A gripper's finger is swung by a roller that runs in a straight slot in its root.

- The slot is 6.05 mm wide, with hardened, ground flanks in a tongue 5 mm thick.
- The roller spins on a hardened 4 m6 pin, in a fork 5.5 mm wide.
- In the grip it presses one flank with up to 246 N. It rolls about 5 mm in and out on each swing.
- Play in the slot shows at the fingertip, so it should be small, but the roller must never jam.
- Greased at assembly, 60 cycles a minute, -10 to 60 °C.
- 12,000 a year, two in each gripper.

The line contact decides the material. With 246 N on 4.8 mm of length and a 3 mm radius, the peak pressure is about 790 MPa, which would dent soft steel. The roller is turned from 100Cr6, hardened, and ground inside and out.

The outside is 6 mm, which leaves 0.025 mm on each side of the slot. The 4.03 mm bore runs on the pin as a greased plain bearing at 246 / (4 × 4.8) = 13 MPa.

A length of 5.2 mm bears on 4.8 mm of the 5 mm tongue and keeps 0.3 mm of end play in the fork. The edges are broken by 0.2 mm, so that they don't dig into the fork or the flanks.

CAD program (build123d, mm):

```python
"""Roller."""

from build123d import *

ROLLER_D, ROLLER_BORE, ROLLER_L, ROLLER_EDGE = 6, 4.03, 5.2, 0.2
ON_BASE = (Align.CENTER, Align.CENTER, Align.MIN)

with BuildPart() as roller:
    Cylinder(ROLLER_D / 2, ROLLER_L, align=ON_BASE)
    Hole(ROLLER_BORE / 2)
    chamfer(roller.edges().filter_by(GeomType.CIRCLE), ROLLER_EDGE)

result = roller.part
```
